Three of these on each cell, 90 a year, hold a push-button box in front of a cabinet rail, where the operator strikes the button from above with up to 100 N. The box is 68 mm square and 56 mm high, its back stands 6 mm off the rail's face, and its underside has two M4 threads, 20 mm to the left and 20 mm to the right of its middle, 60 and 20 mm from the rail; the rail's 10 mm slot takes M5 nuts and lies 30.5 mm above the box's underside. Two boxes stand side by side at 70 mm pitch in a dry hall, and hands brush past them.

An angle with one fold does the job: an upright against the rail and a shelf under the box. It is laser-cut from 1.9 mm steel DC01, folded, tumbled so that no cut edge scratches a hand, and powder-coated.

It is 68 mm wide like the box, which leaves 2 mm between neighbours at 70 mm pitch. The shelf is 74 mm deep and ends flush with the box's front.

The strike acts 40 mm from the rail, about 38 mm from the upright. At the fold that gives 100 × 38/(68 × 1.9²/6) = 93 MPa; DC01 yields from about 140 MPa.

Two M5 button screws, 36 mm apart, hold the upright. Sheet and heads together take 4.65 mm of the 6 mm behind the box, so the box goes on after them.

The model, in CadQuery:

```python
"""Station bracket. Its upright is z = 0, its shelf at -y."""

import cadquery as cq

CLEARANCE = {2: 2.4, 2.5: 2.9, 3: 3.4, 4: 4.5, 5: 5.5, 6: 6.6, 8: 9}

P = 45  # the profiles' grid
CASTOR_H, CASTOR_PLATE = 77.3, 12.7
CABINET = 575
Z_FRAME = CASTOR_H + CASTOR_PLATE
Z_TOP = Z_FRAME + CABINET
THICK = 1.9


def tray(w, h, deep, t):
    """A sheet with a flange folded up at -y: its outer face is z = 0. The inside radius is t."""
    return (
        cq.Workplane("YZ")
        .moveTo(h / 2, 0)
        .lineTo(2 * t - h / 2, 0)
        .tangentArcPoint((-h / 2, 2 * t), relative=False)
        .lineTo(-h / 2, deep)
        .lineTo(t - h / 2, deep)
        .lineTo(t - h / 2, 2 * t)
        .tangentArcPoint((2 * t - h / 2, t), relative=False)
        .lineTo(h / 2, t)
        .close()
        .extrude(w / 2, both=True)
    )


STATION = 68
BRACKET_H, BRACKET_DEEP, Z_STATION = 62, 74, 612


def station_points():
    return [(-20, -20), (20, 20)]


slot = Z_TOP - P / 2 - (Z_STATION - THICK + BRACKET_H / 2)
slots = (
    cq.Workplane("XY", origin=(0, 0, -1))
    .pushPoints([(-18, slot), (18, slot)])
    .circle(CLEARANCE[5] / 2)
    .extrude(THICK + 2)
)
shelf = (
    cq.Workplane("XZ", origin=(0, THICK + 1 - BRACKET_H / 2, 0))
    .pushPoints([(x, 4 + STATION / 2 + 2 - y) for x, y in station_points()])
    .circle(CLEARANCE[4] / 2)
    .extrude(THICK + 2)
)

result = tray(STATION, BRACKET_H, BRACKET_DEEP, THICK).cut(slots).cut(shelf)
```
